We need the left-hand guide for the sliding tray of a cup sealer, 2,000 a year. It is bolted to a steel wall whose inner face is 99 mm left of the centre plane. Positions are y/z in mm, back from the machine's front and up from the counter.

The tray is 3 mm sheet at z 154 to 157, with its edge 90.6 from centre and its rear end at y 258. It slides 150 forward by hand and presses down on this guide with 250 N during sealing.

A 16 mm roller, 81.5 to 90.5 from centre, travels with the tray. Its axle is at 158/69 with the tray in. It must stay at that height until about y 50, then rise 22 by about y 11.

From the wall come M5 screws at 20/141, 86/146.5 and 220/135, an M5 stop screw at 260.5/155.5 and an M6 plunger at 240/155.5. Keep between z 48 and 169. Expect syrup and 5 to 40 °C.

A sliding groove, a ramp and five fixing points in one piece suit an injection moulding. Acetal slides well on steel without grease and does not mind syrup.

The body is 18 mm thick and 290 mm long. It is cored from the wall side to skins of about 3 mm, with seven ribs and 11 mm bosses round the screws. All walls have at least 0.5° of draft.

The tray's groove is 10 mm deep, so 9.6 mm of the edge is supported. It is 3.3 mm high near its floor and about 3.5 mm at the mouth. It is open at the front and runs past the tray's rear end.

The roller's track rises 22 mm over 39 mm, a slope of 29°.

Acetal grows more than steel. From 20 to 40 °C the gain over the 240.5 mm from the front screw to the stop screw is 240.5 × 20 × 0.0001 = 0.48 mm. The 5.5 mm holes on M5 screws allow 0.5 mm.

The part in CadQuery (millimetres):

```python
"""Left rail."""

from math import radians, tan
import cadquery as cq

LEFT = (-1, 0, 0)
RIGHT = (1, 0, 0)
CLEAR = {3: 3.4, 4: 4.5, 5: 5.5, 6: 6.6}
DRAFT = 0.5
PLATE = 3
HALF = 102
INNER = HALF - PLATE
TRAY_Z = 154
TRAY_TOP, TRAY_MID = TRAY_Z + PLATE, TRAY_Z + PLATE / 2
TRAY_BACK = 258
RAIL_T, RAIL_TOP, GROOVE = 18, 168, 10
RAIL_X, RAIL_BOTTOM = INNER - RAIL_T, 49
RAIL_BACK, RAIL_RIBS = 290, range(20, 261, 40)
RAIL_SCREWS = ((20, 141), (86, 146.5), (220, 135))
STOP_AT = (TRAY_BACK + 2.5, TRAY_MID)  # a screw across each groove stops the tray going in
DETENT_Y = 240
DETENT_AT = (DETENT_Y, TRAY_MID)
AXLE_Y = 158
AXLE_Z = 69
LIFT, RAMP_YS, TRACK_ROOF = 22, (11, 50), 106
WHEEL_D = 16
SWITCH_GAP = 0.9
SWITCH_SLOTS = ((-3.5, -22), (17, -22))
TRAY_SWITCH_SCREWS = [(TRAY_BACK + SWITCH_GAP - v, TRAY_MID - u) for u, v in SWITCH_SLOTS]  # for a switch on the right rail; the left one, its mirror image, leaves these holes empty


def outline(x, points, r=0):
    """A closed outline of (y, z) points at the given x, with its corners rounded."""
    wire = cq.Wire.makePolygon([cq.Vector(x, y, z) for y, z in points], close=True)
    return wire.fillet2D(r, wire.Vertices()) if r else wire


def rect(x, u0, u1, v0, v1, r=0):
    return outline(x, [(u0, v0), (u1, v0), (u1, v1), (u0, v1)], r)


def drafted(wire, depth):
    """A solid that runs along x from its outline and narrows by the draft."""
    end = wire.offset2D(-abs(depth) * tan(radians(DRAFT)), "intersection")[0]
    return cq.Solid.makeLoft([wire, end.moved(cq.Location((depth, 0, 0)))], True)


def cored(d, depth, way, x, points, draft=DRAFT + 0.1):
    """A moulded hole that opens out from its diameter by the draft."""
    cone = cq.Solid.makeCone(d / 2, d / 2 + depth * tan(radians(draft)), depth)
    return cq.Compound.makeCompound(
        [cone.moved(cq.Location(cq.Plane((x, y, z), (0, 1, 0), way))) for y, z in points]
    )


def tracks(margin, depth):
    """The tray's groove and the ramp of the cup lift, from their mouths."""
    slack, floor = margin + (GROOVE - 0.5) * tan(radians(DRAFT)), AXLE_Z - WHEEL_D / 2
    groove = rect(RAIL_X, -10, TRAY_BACK + 7 + margin, TRAY_Z - slack, TRAY_TOP + 0.3 + slack)
    end = AXLE_Y + WHEEL_D
    ramp = outline(
        RAIL_X,
        [(-30, floor + LIFT), (RAMP_YS[0], floor + LIFT), (RAMP_YS[1], floor), (end, floor), (end, TRACK_ROOF), (-30, TRACK_ROOF)],
        8.5,
    ).offset2D(slack)[0]
    return cq.Compound.makeCompound([drafted(groove, depth), drafted(ramp, depth)])


def make_right_rail():
    skin = 3
    body = cq.Workplane(obj=drafted(rect(INNER, 0, RAIL_BACK, RAIL_BOTTOM, RAIL_TOP, 1), -RAIL_T))

    # cored out between ribs and bosses
    starts = [skin, *(y + 1 for y in RAIL_RIBS)]
    ends = [*(y - 1 for y in RAIL_RIBS), RAIL_BACK - skin]
    cells = [
        drafted(rect(INNER, y0, y1, RAIL_BOTTOM + skin, RAIL_TOP - skin), skin - RAIL_T)
        for y0, y1 in zip(starts, ends)
    ]
    pockets = (
        cq.Workplane(obj=cq.Compound.makeCompound(cells))
        .cut(cored(11, RAIL_T - skin, LEFT, INNER, [*RAIL_SCREWS, STOP_AT, DETENT_AT], DRAFT))
        .cut(cored(7, RAIL_T - skin, LEFT, INNER, TRAY_SWITCH_SCREWS, DRAFT))
    )

    return (
        body.cut(pockets)
        .union(tracks(skin, -GROOVE - skin).mirror("YZ", (RAIL_X, 0, 0)) if False else tracks(skin, GROOVE + skin))
        .intersect(body)
        .cut(tracks(0, GROOVE))
        .cut(cored(CLEAR[5], RAIL_T, RIGHT, RAIL_X, RAIL_SCREWS))
        .cut(cored(2.2, RAIL_T, RIGHT, RAIL_X, TRAY_SWITCH_SCREWS))
        .cut(cored(CLEAR[5], RAIL_T, LEFT, INNER, [STOP_AT]))
        .cut(cored(CLEAR[6], RAIL_T, LEFT, INNER, [DETENT_AT]))
        .faces("|X")
        .filter(lambda f: abs(f.Center().x - RAIL_X - skin) < 0.1)
        .edges()
        .fillet(0.8)
    )


result = make_right_rail().mirror("YZ")
```
